Where a prosthetic hand meets the forearm, two half shells end round a wrist plate. This band holds their lower ends together and covers the joint. Heights are from the plate's underside.

- Shells: oval, 49.6 by 45.6 mm outside from height 1 to 8.5. Above that they step out to 52 by 48 mm, and the band should look continuous with them.
- Plate: 42 mm across, 5.5 mm thick, with two flats. A lever's cheeks move beside the flats, out to 20.4 mm from the axis, and must stay free.
- The forearm socket turns just below, so no more than 1 mm may hang under the plate.
- It comes off for every repair, without tools.
- Sweat, sunlight, -20 to 45 °C.
- Make 200 a year.

Something that comes off without tools and still holds two shells together is best an elastic ring. EPDM stands sunlight, sweat and cold, and the plain shape needs only a simple press mould.

The band is 9 mm high with a 1.2 mm wall. Its inside is 48.6 by 44.6 mm, 1 mm less than the shells each way, so it stretches about 2% and pulls the halves together. Outside it is moulded at 51 by 47 mm. Stretched on, it measures about 52 by 48 mm and ends flush with the shells above it. A 2 mm wall would come to about 53.5 by 49.5 mm and stand some 0.75 mm proud of them all round, so it would not look continuous with them. The thinner wall pulls the halves together with 40% less force, so that hold must be tried on the first bands.

A 1.5 mm lip turns in under the shells' ends and keeps the band from riding up. The lip's hole is 41 mm, which grips the 42 mm plate. As moulded, it clears the lever's cheeks by only 0.1 mm, so their free movement must be tested with the band on. The lip hangs 0.5 mm below the plate. The lower outer edge is rounded to 1.2 mm.

The model, in FreeCAD:

```python
"""Cuff.

Z runs up from the band's lower edge, which lies 0.5 mm under the wrist plate's underside.
CUFF_Z and CUFF_TOP are levels in the whole hand; only their difference, the band's height, counts here.
"""

import FreeCAD as App
import Part
from FreeCAD import Vector

CUFF_Z, CUFF_TOP, CUFF_LIP, CUFF_HOLE = 17, 26, 1.5, 41
WRIST_X, WRIST_Y = 26, 24  # half axes

outline = Part.Ellipse(Vector(0, 0, 0), WRIST_X - 0.5, WRIST_Y - 0.5)  # ends flush with the shells above once stretched
cuff = Part.Face(Part.Wire(outline.toShape())).extrude(Vector(0, 0, CUFF_TOP - CUFF_Z))
cuff = cuff.makeFillet(1.2, [min(cuff.Edges, key=lambda e: e.CenterOfMass.z)])

inside = Part.Ellipse(Vector(0, 0, CUFF_LIP), WRIST_X - 1.7, WRIST_Y - 1.7)  # stretches 2% over the shells
cuff = cuff.cut(Part.Face(Part.Wire(inside.toShape())).extrude(Vector(0, 0, 10)))
cuff = cuff.cut(Part.makeCylinder(CUFF_HOLE / 2, 12, Vector(0, 0, -1)))  # and over the wrist plate

result = cuff
Part.show(result)
```
